A precision gantry stands on four feet, each 40 x 80 mm, on a worktop whose height varies because the frame beneath is welded. Something must fill the gap under each foot, anywhere from 0.5 to 4 mm, after the gantry has been set down with its two M8 bolts per foot in place but slack; the bolts lie on the foot's long centre line, 20 mm either side of its middle, and the fitter works from the inner long side. Spills and disinfectant reach the joint, and 240 are fitted a year.

Because the bolts stay in, a plate with round holes can't be fitted. I cut two slots, 9 mm wide, from one long edge to the centre line, and the shim slides in round both bolts from the inner side, slots first.

The outline follows the foot, 40 x 80 mm with 3 mm corners, so the load spreads over all of the foot that the slots leave. Behind the slots a strip 15.5 mm wide keeps the three tongues together.

Thickness is the adjustment. The same outline is cut from sheet of 0.5 to 4 mm, and the fitter picks what stops the gantry from rocking; 2 mm is the nominal. One solid thickness is better than a stack of foils, which would settle under the bolts.

Stainless steel 304 needs no coating, which would creep under clamping and spoil the thickness. Laser cutting suits several thicknesses of one shape, and tumbling takes off the burr that would hold the foot up.

The model, in FreeCAD:

```python
"""Upright shim. Cut 0.5 to 4 thick, and slid in round the slack bolts until the gantry stands untwisted on all four uprights; drawn at the nominal thickness, 2."""

import FreeCAD as App
import Part
from FreeCAD import Vector

BOTH = (-1, 1)
CLEAR = {2: 2.2, 2.5: 2.9, 3: 3.4, 4: 4.5, 5: 5.5, 6: 6.6, 8: 9}
PROFILE = (40, 80)
PORT = 20
SHIM_T = 2


def slot(start, end, y, width):
    r = width / 2
    arc = Part.Arc(Vector(start, y + r, 0), Vector(start - r, y, 0), Vector(start, y - r, 0)).toShape()
    sides = Part.makePolygon([
        Vector(start, y - r, 0),
        Vector(end, y - r, 0),
        Vector(end, y + r, 0),
        Vector(start, y + r, 0),
    ])
    return Part.Face(Part.Wire([arc] + sides.Edges)).extrude(Vector(0, 0, SHIM_T))


width, depth = PROFILE
shim = Part.makeBox(width, depth, SHIM_T, Vector(-width / 2, -depth / 2, 0))
corners = [e for e in shim.Edges if e.BoundBox.ZLength > SHIM_T / 2]
shim = shim.makeFillet(3, corners)
for s in BOTH:
    shim = shim.cut(slot(0, width, s * PORT, CLEAR[8]))

result = shim.removeSplitter()
Part.show(result)
```
